- Joins a classroom robot's base and lid, and holds its cell and controller.
- Datum: centre of the lower seam, x rearward, z up, mm.
- Base: outline 69 × 70, corners cut back 5. Pillars at (−14, ±27.5) and (29.6, 0), tops z −4.9, with sockets 4.8 across and 1 deep; screws from below.
- Lid at z 30.6: four hanging tabs, 9 wide, 1.5 thick at the tip and 1.9 at the root, some 20 from root to window, x ±19.5, outer faces y ±31.6, with windows 5.8 wide whose holding edges lie 9.2 below the seam. A 30 N pull must free it.
- Cell: 34 × 52 × 10, edges R3, centre x 8, underside z 1.5; loaded from below, free to swell.
- Battery cover: 37.8 × 55.8 × 1.6, centre x 8, closes the well from below at z 0 and presses the cell up through foam; screws at (−12.5, −8) and (28.5, 8).
- Board: 48 × 54, centre x 8, underside z 18.6, holes 41 × 47. Rear USB-C plug 13 × 7 at z 21.8; switch lever y 13.5, z 22.4; lamps y −9.5, −13 and −16.5, z 20.7.
- Face plate slides down: front x −36.7, 45° bevels to y ±29.9.
- Leads rise at x −18.5.
- 100 N presses on the lid; 3,000 yearly.

A box open at the top and front, with a thin deck, can be drawn upright, so I mould it in ABS: walls 2, deck 1.6. Only the rear wall's openings for plug, switch and lamps lie across the draw; a slide forms them. Half a degree of draft makes the upper rim 0.5 wider than the lower. The walls take the lid's 100 N straight down to the base.

The cell's well opens downward through the deck. Its lips bear on the cell's rounded edges and leave a 28 mm strip of the face free to swell. A notch in the surrounding fence passes the leads.

Four catches reach 0.6 into the lid's windows. Their holding faces lie at 30° to the pull, because squarer ones hold too well with ABS on ABS. At 55° and a friction of 0.6 they would multiply the tabs' spring, about 2 N each, by (0.6 + tan 55°) / (1 − 0.6 tan 55°) = 14: the lid would need over 100 N instead of 30, and from a friction of 0.7 on it would lock. At 30° the factor is (0.78 + tan 30°) / (1 − 0.78 tan 30°) = 2.5 even at a friction of 0.78, and the lid comes off at about 4 × 2 × 2.5 = 20 N. The windows' outer edges slide on these faces, so the lid needs no change. Blades of the mould come up through the deck to form these undersides.

Three bosses, 4.4 across and 5.9 long, enter the base's pillars and locate the seam. Four posts carry the board. A 9 × 38 deck window passes the leads, and upright grooves at the front hold the face plate.

The part in CadQuery (millimetres):

```python
"""Middle shell."""

import math
import cadquery as cq

SIDES = (-1, 1)  # left, right
FIT = 0.2  # a side, at grooves, spigots and pivots
SNUG = 0.1  # a side, at push fits
LEAD_IN = 0.4  # chamfer on pins and bores
DRAFT, SLIGHT_DRAFT = 1, 0.5  # degrees; the polished shells, the ribs and the bores take the slight one
LEAN = math.tan(math.radians(SLIGHT_DRAFT))
SHUT_OFF = 3  # degrees, where one mould half shuts on the other
WALL, RIB_T, INSIDE_R = 2, 1.2, 1
GATE_ROOM = 0.5  # beside the stub of a gate
BODY_L, BODY_W = 69, 70
CORNER = 5  # the upright corners are cut back so far
BASE_Z = 11
BASE_H = 23.4
MIDDLE_H = 30.6
MIDDLE_Z = BASE_Z + BASE_H
FLARE = MIDDLE_H * LEAN  # a side, from the lower seam to the upper
INNER_Y = BODY_W / 2 - WALL
RECESS_L, RECESS_TOP_L, RECESS_DEPTH = 31, 25, 0.8  # finger recess across each side seam
RECESS_BELOW, RECESS_ABOVE = 1.8, 6
PILLARS = [(-14, -27.5), (-14, 27.5), (29.6, 0)]  # three screws from below join the base to the middle shell
PILLAR_H = 18.5
SPIGOT_L = 1
TAB_X = 19.5
TAB_Y = 31.6
CATCH, CATCH_W, CATCH_H, CATCH_LAND, CATCH_BELOW = 0.6, 5, 2.6, 0.5, 9  # the catches reach 0.6 into the windows of the lid's tabs
CATCH_SLOPE = 1 / math.tan(math.radians(30))  # their holding face is a ramp, 30 degrees to the lid's pull; a squarer one can lock, ABS on ABS
DECK_T = 1.6  # floor of the middle shell
DECK_WINDOW_X, DECK_WINDOW = -20, (9, 38)  # way for the leads from the base
FACE_X, FACE_W = -36.7, 47.4
TONGUE_X, TONGUE_Y = -29.5, 29.9  # the bevels run on into grooves of the shells
POST_X, POST_Y = -27.4, 27.6  # inner corner of the posts that hold these grooves
PILOT_D = 1.6
BOSS_D = 4.4
PILOT_DEPTH = 5.2
CELL_L = 52
CELL_W = 34
CELL_T = 10
CELL_R = 3
TAPE_FITTED = 1.5
POCKET_L, POCKET_W, POCKET_H, FENCE_T = CELL_L + 1, CELL_W + 1, 13.6, 1.6
POCKET_LIP, LEAD_NOTCH = 3.5, 16  # the notch passes the cell's plug
COVER_SCREWS = [(s * 20.5, s * 8) for s in SIDES]  # the cover fits either way round
BOARD_T = 1.6
MAIN_L = 48
MAIN_X = 8
MAIN_Z = 53
MAIN_HOLES = (41, 47)
CELL_PORT = (5, -2.5, -20, 180)
CELL_LEAD_X = MAIN_X + CELL_PORT[1]
USB_OPENING, USB_MID = (13, 7), 1.6  # for a USB-C plug's body
LAMPS_Y, LAMP_HOLE, LAMP_MID = (-9.5, -13, -16.5), 2, 0.5  # on, plugged in and charging, behind holes in the rear wall
SWITCH_W = 4.4
SWITCH_H = 4.5
SWITCH_TRAVEL = 2
LEVER_W = 2
LEVER_H = 1.5
SWITCH_AT = (MAIN_L / 2 - SWITCH_H / 2, 13.5)


def both_sides(half):
    """A closed outline from its points at +y."""
    return [*half, *[(x, -y) for x, y in reversed(half)]]


def rectangle(length, width):
    return both_sides([(length / 2, width / 2), (-length / 2, width / 2)])


def grown(points, by):
    """A counter-clockwise outline with its sides moved out."""
    moved = []
    for (x0, y0), (x, y), (x1, y1) in zip(points[-1:] + points[:-1], points, points[1:] + points[:1]):
        before, after = math.atan2(y - y0, x - x0), math.atan2(y1 - y, x1 - x)
        middle, reach = (before + after) / 2, by / math.cos((after - before) / 2)
        moved.append((x + reach * math.sin(middle), y - reach * math.cos(middle)))
    return moved


def drafted(outline, low, high, true_at, angle=SLIGHT_DRAFT, corner_r=0):
    """An outline drawn up from low to high, true to size at the height true_at. It narrows as it rises; at a negative angle it widens."""
    sections = []
    for z in (low, high):
        grow = (true_at - z) * math.tan(math.radians(angle))
        points = grown(outline, grow)
        section = cq.Sketch().polygon(points + points[:1])
        if corner_r:
            section = section.vertices().fillet(corner_r + grow).reset()
        sections.append(section.moved(cq.Location((0, 0, z))))
    return cq.Workplane().placeSketch(*sections).loft(ruled=True)


def stud(d, height, angle=DRAFT):
    """A round boss or core pin on z = 0, with draft, d across at its top."""
    return cq.Workplane(obj=cq.Solid.makeCone(d / 2 + height * math.tan(math.radians(angle)), d / 2, height))


def rib(length, width, height, angle=SLIGHT_DRAFT):
    """A rib, post or core on z = 0, with draft, true to size at its top."""
    return drafted(rectangle(length, width), 0, height, height, angle)


def pilot(depth):
    """The drafted hole for a tapping screw; its mouth lies on z = 0, with the hole below."""
    return cq.Workplane(obj=cq.Solid.makeCone(PILOT_D / 2 - depth * LEAN, PILOT_D / 2, depth, cq.Vector(0, 0, -depth)))


def upside_down(shape):
    return shape.rotate((0, 0, 0), (1, 0, 0), 180)


def plan(inset):
    """The shells' eight-sided outline, moved in by inset."""
    x, y, cut = BODY_L / 2 - inset, BODY_W / 2 - inset, CORNER - inset * (2 - math.sqrt(2))
    return both_sides([(x, y - cut), (x - cut, y), (cut - x, y), (-x, y - cut)])


def recess_outline():
    """A finger recess across a seam on y = 0."""
    half = [(RECESS_L / 2, -RECESS_BELOW), (RECESS_L / 2, 1), (RECESS_TOP_L / 2, RECESS_ABOVE)]
    return half + [(-x, z) for x, z in reversed(half)]


def finger_recesses(seam, flare=0):
    """The shallow recess across a seam, on both sides."""
    return (
        drafted(recess_outline(), -RECESS_DEPTH, SNUG, 0, -40)
        .rotate((0, 0, 0), (1, 0, 0), 90 + SLIGHT_DRAFT)
        .translate((0, -BODY_W / 2 - flare, seam))
        .mirror("XZ", union=True)
    )


def front_opening(low, high, seam):
    """The opening between the front posts, with the V-shaped seams and the grooves."""
    groove, end = FACE_W / 2 - FACE_X + FIT, TONGUE_Y + GATE_ROOM  # y - x along the groove's front, and y at its end
    post = BODY_W / 2 - CORNER - BODY_L / 2  # y + x along the post's inner bevel
    half = [(FACE_X, post - FACE_X), ((post - groove) / 2, (post + groove) / 2), (end - groove, end),
            (TONGUE_X + FIT, end), (TONGUE_X + FIT, POST_Y), (POST_X + LEAD_IN, POST_Y)]
    return drafted(both_sides(half)[::-1], low, high, seam, -SLIGHT_DRAFT)


def front_posts(height, seam):
    post = drafted(rectangle(10, 10), 0, height, seam)
    return post.translate((POST_X - 5, POST_Y + 4, 0)).mirror("XZ", union=True)


def cell_well():
    """Its lips bear on the cell's round edges, and leave its face free to swell"""
    lip = TAPE_FITTED + CELL_T - CELL_R * (2 - math.sqrt(2)) - (POCKET_W - CELL_W) / 2
    half = [(POCKET_W / 2 + lip, 0), (POCKET_W / 2 - POCKET_LIP, lip + POCKET_LIP), (POCKET_W / 2 - POCKET_LIP, POCKET_H)]
    mouth = drafted(rectangle(POCKET_W, POCKET_L), 0, POCKET_H, 0, corner_r=1.2)
    well = (
        cq.Workplane("XZ")
        .polyline(half + [(-x, z) for x, z in reversed(half)])
        .close()
        .extrude(POCKET_L, both=True)
        .intersect(mouth)
    )
    # where the side walls meet the lips
    well = well.edges("|Y").filter(lambda e: 1 < e.Center().z < lip + 1).fillet(INSIDE_R)
    return well.translate((MAIN_X, 0, 0))


def lead_notch():
    """In the fence round the cell, for its lead and plug"""
    notch = rib(LEAD_NOTCH, 3 * FENCE_T, POCKET_H - DECK_T, SHUT_OFF)
    return upside_down(notch).translate((CELL_LEAD_X, -(POCKET_L + FENCE_T) / 2, POCKET_H))


def catch_ways():
    """Under each catch, the way of the mould's blade through the deck and up the wall"""
    tip, top = TAB_Y - CATCH, MIDDLE_H - CATCH_BELOW + CATCH * CATCH_SLOPE
    foot = INNER_Y + 2 * top * LEAN  # the blade's back at z = 0; it leans in as it rises
    back_top = (MIDDLE_H - CATCH_BELOW - (foot - TAB_Y) * CATCH_SLOPE) / (1 - CATCH_SLOPE * LEAN)
    side = (
        cq.Workplane("YZ")
        .polyline([(tip - WALL, 0), (foot, 0), (foot - back_top * LEAN, back_top), (tip - WALL, top + WALL * CATCH_SLOPE)])
        .close()
        .extrude(CATCH_W, both=True)
    )
    way = rib(CATCH_W, 2 * WALL, top, SHUT_OFF).translate((0, tip + WALL, 0)).intersect(side)
    ways = way.translate((-TAB_X, 0, 0)).union(way.translate((TAB_X, 0, 0)))
    return ways.mirror("XZ", union=True)


def rear_ports(reach):
    """For lamps, USB-C and power switch, in the middle shell's rear wall and out to x = reach"""
    board, start = MAIN_Z + BOARD_T - MIDDLE_Z, BODY_L / 2 - WALL
    wall = cq.Workplane("YZ", origin=(start, 0, 0))
    lamps = wall.pushPoints([(y, board + LAMP_MID) for y in LAMPS_Y]).circle(LAMP_HOLE / 2).extrude(reach - start)
    usb = (
        cq.Workplane("YZ", origin=(start, 0, 0))
        .center(0, board + USB_MID)
        .rect(*USB_OPENING)
        .extrude(reach - start)
        .edges("|X")
        .fillet(2)
    )
    switch = (
        cq.Workplane("YZ", origin=(start, 0, 0))
        .center(SWITCH_AT[1], board + SWITCH_W / 2)
        .rect(LEVER_W + SWITCH_TRAVEL + 1, LEVER_H + 1)
        .extrude(reach - start)
        .edges("|X")
        .fillet(0.5)
    )
    return lamps.union(usb).union(switch)


post_top, spigot = MAIN_Z - MIDDLE_Z, BASE_H - PILLAR_H + SPIGOT_L
fence = drafted(
    rectangle(POCKET_W + 2 * FENCE_T, POCKET_L + 2 * FENCE_T), 0, POCKET_H, 0, corner_r=2
).translate((MAIN_X, 0, 0))

room = drafted(plan(WALL), DECK_T, MIDDLE_H, 0, -SLIGHT_DRAFT).edges("not >Z").fillet(INSIDE_R)
room = room.cut(fence)
room = room.newObject(room.faces("<Z").val().innerWires()[0].Edges()).fillet(INSIDE_R)
room = room.cut(front_posts(MIDDLE_H, 0))

# ramped above and below
tip, wall, z = TAB_Y - CATCH, INNER_Y + WALL / 2, MIDDLE_H - CATCH_BELOW
catches = (
    cq.Workplane("YZ")
    .polyline([
        (wall, z - (wall - TAB_Y) * CATCH_SLOPE),
        (wall, z + CATCH_H),
        (tip + 1, z + CATCH_H),
        (tip, z + CATCH * CATCH_SLOPE + CATCH_LAND),
        (tip, z + CATCH * CATCH_SLOPE),
    ])
    .close()
    .extrude(CATCH_W / 2, both=True)
    .mirror("XZ", union=True)
)

middle = (
    drafted(plan(0), 0, MIDDLE_H, 0, -SLIGHT_DRAFT)
    .cut(room)
    .cut(front_opening(0, MIDDLE_H, 0))
    .cut(finger_recesses(0))
    .cut(finger_recesses(MIDDLE_H, FLARE))
)
deck_window = cq.Workplane(origin=(DECK_WINDOW_X, 0, 0)).rect(*DECK_WINDOW).extrude(DECK_T).edges("|Z").fillet(2)
middle = middle.cut(deck_window)
for s in SIDES:
    middle = middle.union(catches.translate((s * TAB_X, 0, 0)))
middle = middle.cut(catch_ways())

# posts of the main board, cored from below
for x in (MAIN_X - MAIN_HOLES[0] / 2, MAIN_X + MAIN_HOLES[0] / 2):
    for y in (-MAIN_HOLES[1] / 2, MAIN_HOLES[1] / 2):
        middle = (
            middle.union(stud(BOSS_D, post_top).translate((x, y, 0)))
            .cut(stud(WALL, post_top - PILOT_DEPTH - WALL).translate((x, y, 0)))
            .cut(pilot(PILOT_DEPTH).translate((x, y, post_top)))
        )
for x, y in COVER_SCREWS:
    middle = (
        middle.union(stud(BOSS_D, PILOT_DEPTH + RIB_T).translate((MAIN_X + x, y, 0)))
        .cut(upside_down(pilot(PILOT_DEPTH)).translate((MAIN_X + x, y, 0)))
    )
middle = middle.cut(cell_well()).cut(lead_notch())
for x, y in PILLARS:
    middle = (
        middle.union(upside_down(stud(BOSS_D, spigot)).translate((x, y, 0)))
        .cut(upside_down(pilot(spigot)).translate((x, y, -spigot)))
    )
middle = middle.cut(rear_ports(BODY_L / 2 + 1))

result = middle
```
